In a wall printer, a lead screw moves the print head towards and away from the wall, and this block joins the screw's brass nut to the head's arm. From the screw's axis, the arm's flat face is 15 mm to one side and a sheet-metal tray 24 mm to the other. The nut has a 10.2 mm body, 11 mm long, and a 22 mm flange with two M3 screws 16 mm apart; the arm offers two M4 screws, 22 mm apart, square to the axis. The push along the screw peaks at 120 N. We need 200 a year.

A small milled block of 6061 aluminium fits between arm and tray. It is 30 mm deep, 15 mm each side of the axis, so its foot lies on the arm and 9 mm stays free on the tray's side. It is 34 mm wide.

The thickness of 14 mm takes the whole 11 mm nut body and gives the foot some length along the screw. At 120 N, the 15 mm offset makes 1.8 N m. Levering over half the foot, 7 mm, that is about 260 N shared by two M4 screws.

The 10.5 mm bore leaves the nut 0.15 mm all round, so it can settle on the screw before its flange is tightened. The M4 threads enter the foot 10 mm deep and pass either side of the bore, with about 4 mm of metal between. They need a second holding.

The model, in build123d:

```python
"""Nut block."""

import math
from collections import namedtuple
from build123d import *

X, Y, Z = Vector(1, 0, 0), Vector(0, 1, 0), Vector(0, 0, 1)  # from the screw's axis toward the arm, across the screw, along the screw
CUT = Mode.SUBTRACT
PITCH = {3: 0.5, 4: 0.7, 5: 0.8, 6: 1, 8: 1.25, 10: 1.5}  # ISO 261 coarse
COUNTERBORE = {3: 6.5, 4: 8, 5: 10, 6: 11}  # DIN 974
DRILL_POINT = 118
RUN_OUT = 3  # pitches of core hole under a blind thread
REAM_RUN_OUT = 1.5
Drilling = namedtuple("Drilling", "at way d depth screw pitch blind sunk countersink reamed", defaults=(0, 0, False, 0, 0, False))


def on(points, z):
    return [Vector(x, y, z) for x, y in points]


def grid(xs, ys):
    return [(x, y) for x in xs for y in ys]


def pair(spacing, middle=0):
    return middle - spacing / 2, middle + spacing / 2


def plain(d, points, way, depth, countersink=0):
    return [Drilling(Vector(p), way, d, depth, countersink=countersink) for p in points]


def tapped(m, points, way, depth, blind=False, pitch=None, countersink=0):
    return [Drilling(Vector(p), way, m, depth, m, pitch or PITCH[m], blind, countersink=countersink) for p in points]


PLATE = 8
CORNER = 4
GUIDE_H = 13
SCREW_Z = -36
NUT_T = 14
NUT_BORE = 10.5
NUT_HOLES = pair(16)
NUT_FEET = pair(22)
NUT_BLOCK = ((-15, -SCREW_Z - GUIDE_H - PLATE), pair(34))
NUT_BLOCK_HOLES = plain(NUT_BORE, [(0, 0, NUT_T)], -Z, NUT_T) + tapped(3, on(grid(NUT_HOLES, [0]), NUT_T), -Z, NUT_T)
NUT_BLOCK_FOOT = tapped(4, [(NUT_BLOCK[0][1], y, NUT_T / 2) for y in NUT_FEET], -X, 10, blind=True)


def frame(origin, up=Z, x=None):
    """A place whose z points along up."""
    return Location(Plane(Vector(origin), x if x is not None else Y if abs(up.X) > 0.9 else X, up))


def block(xs, ys, zs, mode=Mode.ADD, r=0):
    """A rectangle between limits, extruded along z."""
    with BuildSketch(Plane.XY.offset(min(zs))) as outline:
        with Locations((sum(xs) / 2, sum(ys) / 2)):
            Rectangle(abs(xs[1] - xs[0]), abs(ys[1] - ys[0]))
        if r:
            fillet(outline.vertices(), r)
    extrude(outline.sketch, abs(zs[1] - zs[0]), mode=mode)


def drill(holes):
    """Cuts a table of holes; a blind thread or reamed hole has its run-out and drill point."""
    tools = []
    for h in holes:
        steps = [(COUNTERBORE[h.screw], 0), (COUNTERBORE[h.screw], h.sunk)] if h.sunk else []
        steps += [(h.countersink, 0), (h.d, (h.countersink - h.d) / 2)] if h.countersink else [(h.d, h.sunk)]
        steps += [(h.d, h.depth)]
        tip = h.depth
        if h.blind and (h.pitch or h.reamed):
            core, deep = (h.d, h.depth + REAM_RUN_OUT) if h.reamed else (h.d - h.pitch, h.depth + RUN_OUT * h.pitch)
            steps += [(core, h.depth), (core, deep)]
            tip = deep + core / 2 / math.tan(math.radians(DRILL_POINT / 2))
        section = Face(Wire.make_polygon([(d / 2, 0, z) for d, z in [(0, 0), *steps, (0, tip)]]))
        tools.append(frame(h.at, h.way) * Solid.revolve(section, 360, Axis.Z))
    add(tools, mode=CUT)


with BuildPart() as nut_block:
    block(*NUT_BLOCK, (0, NUT_T), r=CORNER / 2)
    drill(NUT_BLOCK_HOLES + NUT_BLOCK_FOOT)

result = nut_block.part
```
